A pallet guide rail sticks out from each side of a robot base. The rail is an aluminium square tube, 100 x 100 mm with a 3 mm wall and 6 mm outer corners, a little over a metre long. Please design the piece that joins its inner end to the base.

The base offers a flat steel wall, 10 mm thick. Four M10 x 25 screws come through it from inside the base, on a 56 mm square centred on the rail. The rail has to come off for transport.

A pallet can push the rail sideways with 500 N, 600 mm out; assume that the far end gives no help. The yearly need is 400.

The screws arrive from the base's side, and a nut inside the tube would be out of reach. So this is a threaded plate that closes the tube's end. It has to be welded to an aluminium rail, hence 6061.

Each screw has 25 − 10 = 15 mm left beyond the wall. I make the plate 15 mm thick: the thread is used over its whole depth, 1.5 diameters, which suits aluminium.

The push gives 500 × 0.6 = 300 Nm. Two screws at a spacing of 56 mm take it with 2.7 kN each, light work for an M10.

The outline follows the tube, 100 mm square with 6 mm corners, so the weld runs round an even edge. The plate is laser cut, then drilled and tapped.

The model, in build123d:

```python
"""Rail root."""

import math
from dataclasses import dataclass
from build123d import *

RAIL = 100
RAIL_WALL = 3
RAIL_PLUG_T = 15
RAIL_BOLTS = 56
PITCH = {3: 0.5, 4: 0.7, 5: 0.8, 6: 1, 8: 1.25, 10: 1.5, 12: 1.75, 16: 2, 20: 2.5}
FLIP = Rot(180, 0, 0)


def segments(corners):
    """A closed outline as (start, end, arc centre or None). A corner is (u, v), (u, v, chamfer) or (u, v, -radius)."""
    ends = []
    for before, corner, after in zip([corners[-1], *corners], corners, [*corners[1:], corners[0]]):
        p, size = Vector(*corner[:2]), corner[2] if len(corner) > 2 else 0
        back, on = (Vector(*before[:2]) - p).normalized(), (Vector(*after[:2]) - p).normalized()
        half = math.acos(max(-1, min(1, back.dot(on)))) / 2
        leg = size if size >= 0 else -size / math.tan(half)
        ends.append((p + back * leg, p + on * leg, p + (back + on).normalized() * (-size / math.sin(half)) if size < 0 else None))
    out = []
    for (a, b, centre), (c, _, _) in zip(ends, [*ends[1:], ends[0]]):
        out += [s for s in ((a, b, centre), (b, c, None)) if (s[0] - s[1]).length > 1e-6]
    return out


def outline(corners, plane=Plane.XY):
    """The sketch inside such an outline."""
    with BuildSketch(plane) as sketch:
        with BuildLine():
            for a, b, centre in segments(corners):
                if centre is None:
                    Line(a, b)
                else:
                    ThreePointArc(a, centre + ((a + b) / 2 - centre).normalized() * (a - centre).length, b)
        make_face()
    return sketch.sketch


def radii(profile):
    return [(d / 2, *rest) for d, *rest in profile]


def half_section(profile):
    """The sketch of a turned piece, from corners given as (diameter, z)."""
    return outline(radii(profile), Plane.XZ)


def spots(points, z=0, up=True):
    """Mouths of holes on a flat face; each one's Z points out of the metal."""
    return [Pos(x, y, z) if up else Pos(x, y, z) * FLIP for x, y in points]


def four(x, y=None):
    return [(i * x / 2, j * (y or x) / 2) for i, j in ((1, 1), (-1, 1), (-1, -1), (1, -1))]


@dataclass
class Holes:
    places: list
    d: float
    depth: float
    kind: str = "drill"  # or tap, ream
    blind: bool = False
    bore: tuple = ()  # counterbore: diameter, depth
    sink: float = 0  # countersink, 90 degrees
    tip: float = 0  # the cone that the drill leaves in the floor

    @property
    def core(self):
        return round(self.d - PITCH[self.d], 1) if self.kind == "tap" else self.d

    @property
    def core_depth(self):
        return self.depth + (2 * PITCH[self.d] if self.kind == "tap" and self.blind else 0)


def tapped(places, m, depth, blind=False):
    return Holes(places, m, depth, "tap", blind)


def hole_profile(h):
    floor = [(0, -h.core_depth), (h.core, -h.core_depth), (h.core, -h.depth)] if h.core_depth > h.depth else [(0, -h.depth - h.tip)]
    if h.sink:
        mouth = [(h.d, (h.d - h.sink) / 2), (h.sink + 0.4, 0.2), (0, 0.2)]
    else:
        mouth = [(h.d, -h.bore[1]), (h.bore[0], -h.bore[1]), (h.bore[0], 0), (0, 0)] if h.bore else [(h.d, 0), (0, 0)]
    return [*floor, (h.d, -h.depth), *mouth]


def drill(patterns):
    """Cuts named hole patterns into the piece that is being built."""
    for h in patterns.values():
        hole = make_turned(hole_profile(h))
        with Locations(*h.places):
            add(hole, mode=Mode.SUBTRACT)


def make_turned(profile, holes=None):
    """Any piece that is a revolved section with holes."""
    with BuildPart() as piece:
        revolve(half_section(profile), Axis.Z)
        drill(holes or {})
    return piece.part


def rail_root_holes():
    return {"base": tapped(spots(four(RAIL_BOLTS), RAIL_PLUG_T), 10, RAIL_PLUG_T)}


w = RAIL
h = RAIL
t = RAIL_PLUG_T
r = 2 * RAIL_WALL
holes = rail_root_holes()

with BuildPart() as piece:
    with BuildSketch():
        RectangleRounded(w, h, r)
    extrude(amount=t)
    drill(holes or {})

result = piece.part
```
